This cover closes the front and most of the connector end of a wafer aligner; a second cover closes the rest. Datum: centre of the unit's mounting face, x away from the connectors, front at -y, mm.

It lies against two plates, 182.7x88, between a base at z 4 and a 186x91 lip at z 141.8. M2.5 threads wait at z 13.5 and 138.3: x -72.5, 1 and 71 in front, y 23.7 on the connector end. The seams with the other cover are at y 27.5 there and y -37 on the far end, where the plates' corner is free, 4x8.

Connectors at (y,z): mains inlet 23 x 30.5 at (-27.3,32.6); upright D-sub 12.5 x 31 at (-3.6,45); plug 9.6 square at (13.3,54.2), with a latch 3 mm out towards +y; vacuum fitting ø7.5 at (13.7,39.4), reaching x -97.5.

It must come off without being bent. Hands touch it, and mains wiring runs behind it, so it must be earthed: a lead with an M4 ring terminal comes to the inside of the front at x -40, z 72. 300 a year.

A U of 1.5 mm 5052 with two bends does the job with no tooling, and 5052 bends to a 1.5 mm inner radius without cracking.

The legs are unequal. The long one covers the connectors and takes two screws. The short one is only 8.2 mm long and has none, so the cover can swing about its long leg's edge and slide off over the vacuum fitting.

The sheet is 137.5 high, which leaves 0.15 mm at top and bottom for scatter in cutting and bending. Each leg stops 0.3 short of its seam.

Inlet and square plug have 0.5 mm of room all round, and a side notch frees the latch. The D-sub's window is 17 x 33 and the vacuum fitting's hole 8.6.

The eight screw holes are countersunk in a jig after bending, so bend scatter doesn't move them, and the heads lie flush. Tumbling breaks the edges before anodising.

Anodising insulates the cover from its neighbours, so without an earth lead of its own a loose mains wire could make it live. An M4 x 8 aluminium stud, welded inside the front at x -40, z 72, takes the lead's ring terminal. It is welded on after tumbling, which would dent its thread, and before anodising, and is masked so that thread and flange stay bare.

The part in CadQuery (millimetres):

```python
"""Main cover."""

import cadquery as cq

CLEAR = {2: 2.4, 2.5: 2.9, 3: 3.4, 4: 4.5, 5: 5.5}  # clearance holes
SINK = {2: 5.1, 2.5: 4.9, 5: 10.7}  # countersinks, 90 degrees
SHEET, BEND_R = 1.5, 1.5

BASE_T = 4
CASE_L, CASE_W, CASE_R, DECK_Z = 186, 91, SHEET + BEND_R, 145
COVER_GAP = 0.15  # room for the brake's and the laser's scatter, at each end and edge of a cover
LIP_T = 3.2
COVER_Z, COVER_H = BASE_T + COVER_GAP, DECK_Z - LIP_T - BASE_T - 2 * COVER_GAP
SEAM_Y, SEAM_GAP, SEAM_SCREW = 27.5, 0.6, 3.8
FAR_SEAM_Y = -37  # on the far end, at +x
COVER_SCREW_X, COVER_SCREW_Z = (-72.5, 1, 71), (13.5, 138.3)
INLET_AT = (-27.3, 32.6)
INLET_FLANGE = (23, 30.5)
SERIAL_AT = (-3.6, 45)
SERIAL_WINDOW = (17, 33)
ENABLE_AT = (13.3, 54.2)
ENABLE_PLUG = 9.6
LATCH_NOTCH = (4.6, 6)
VACUUM_AT, VACUUM_WINDOW = (13.7, 39.4), 8.6
EARTH_STUD_AT = (-40, SHEET - CASE_W / 2, 72)  # on the inside of the front
STUD_D, STUD_L, STUD_FLANGE_D, STUD_FLANGE = 4, 8, 5.5, 0.8  # M4 weld stud, masked in anodising


def end_plane():
    """The outside of the end at -x, looking inward: x is along y, y is along z."""
    return cq.Workplane("YZ", origin=(-CASE_L / 2, 0, 0))


def inlet_window():
    length, width = INLET_FLANGE
    return end_plane().center(*INLET_AT).rect(length + 1, width + 1).extrude(SHEET).edges("|X").fillet(2.5)


def serial_window():
    return end_plane().center(*SERIAL_AT).rect(*SERIAL_WINDOW).extrude(SHEET).edges("|X").fillet(2)


def enable_window():
    half, (long, high) = ENABLE_PLUG / 2 + 0.5, LATCH_NOTCH
    points = [(-half, -half), (half, -half), (half, -high / 2), (half + long, -high / 2),
              (half + long, high / 2), (half, high / 2), (half, half), (-half, half)]
    return end_plane().center(*ENABLE_AT).polyline(points).close().extrude(SHEET).edges("|X").fillet(0.5)


def cover_shell():
    """A U with a long leg at -x and a short one at +x; z = 0 is the mounting face."""
    x, y = CASE_L / 2, CASE_W / 2
    long, short = SEAM_Y - SEAM_GAP / 2, FAR_SEAM_Y - SEAM_GAP / 2
    return (
        cq.Workplane("XY", origin=(0, 0, COVER_Z))
        .moveTo(-x, long)
        .lineTo(-x, CASE_R - y)
        .tangentArcPoint((CASE_R, -CASE_R))
        .lineTo(x - CASE_R, -y)
        .tangentArcPoint((CASE_R, CASE_R))
        .lineTo(x, short)
        .lineTo(x - SHEET, short)
        .lineTo(x - SHEET, CASE_R - y)
        .tangentArcPoint((-BEND_R, -BEND_R))
        .lineTo(CASE_R - x, SHEET - y)
        .tangentArcPoint((-BEND_R, BEND_R))
        .lineTo(SHEET - x, long)
        .close()
        .extrude(COVER_H)
    )


front = cq.Workplane("XZ", origin=(0, -CASE_W / 2, 0))
end = cq.Workplane("ZY", origin=(-CASE_L / 2, 0, 0))  # x is along z, y is along y

part = (
    cover_shell()
    .copyWorkplane(front)
    .pushPoints([(x, z) for z in COVER_SCREW_Z for x in COVER_SCREW_X])
    .cskHole(CLEAR[2.5], SINK[2.5], 90, depth=SHEET)
    .copyWorkplane(end)
    .pushPoints([(z, SEAM_Y - SEAM_SCREW) for z in COVER_SCREW_Z])
    .cskHole(CLEAR[2.5], SINK[2.5], 90, depth=SHEET)
)

for window in (inlet_window(), serial_window(), enable_window()):
    part = part.cut(window)

vacuum_y, vacuum_z = VACUUM_AT
part = part.copyWorkplane(end).pushPoints([(vacuum_z, vacuum_y)]).hole(VACUUM_WINDOW, depth=SHEET)

# the stud points inward
stud = (
    cq.Workplane("XZ", origin=EARTH_STUD_AT)
    .circle(STUD_FLANGE_D / 2)
    .extrude(-STUD_FLANGE)
    .union(cq.Workplane("XZ", origin=EARTH_STUD_AT).circle(STUD_D / 2).extrude(-STUD_L))
)

result = part.union(stud)
```
